- Closes the groove under a drone's foam wing in which the control surface's drive tube turns, and keeps foam and glue off the tube.
- Datum: the tube's axis.
- Tube: 4 mm square, turns 20° each way, and must never rub.
- Groove: open from below, 93 mm long, 8.2 mm wide at the skin and 7.9 mm at its roof, which is 3.2 mm above the axis.
- The wing's lower skin lies about 5.7 mm or more below the axis; nothing may stand out of it.
- Lands on grass; dry, dusty weather.
- 600 a year, the same for both wings.

A plain U section does the whole job, so the part is an 88 mm length sawn from stock ABS channel, 8 x 8 mm with 1 mm walls. It needs no tool of its own, and with no left or right hand it serves both wings.

It goes in with its open side up. Its edges meet the groove's roof 3.2 mm above the axis, which sets its height without a jig. The back then ends 4.8 mm below the axis, about 0.9 mm inside the skin at the closest.

Inside, the walls stand 3 mm from the axis. The tube's corners reach 2.83 mm even at 45°, so it clears the walls at any angle, and the floor is 3.8 mm away. The 8 mm width leaves 0.1 mm a side for glue near the skin, and the foam grips it lightly at the roof.

The model, in CadQuery:

```python
"""Tube channel. Closes the torque tube's groove from below; origin midway across its back, at its inner end."""

import cadquery as cq

CHANNEL, CHANNEL_WALL, CHANNEL_U = 8, 1, (90, 178)

LENGTH = CHANNEL_U[1] - CHANNEL_U[0]

channel = (
    cq.Workplane("XY")
    .box(LENGTH, CHANNEL, CHANNEL, centered=(False, True, False))
    .cut(
        cq.Workplane("XY", origin=(0, 0, CHANNEL_WALL))
        .box(LENGTH, CHANNEL - 2 * CHANNEL_WALL, CHANNEL, centered=(False, True, False))
    )
)

result = channel
```
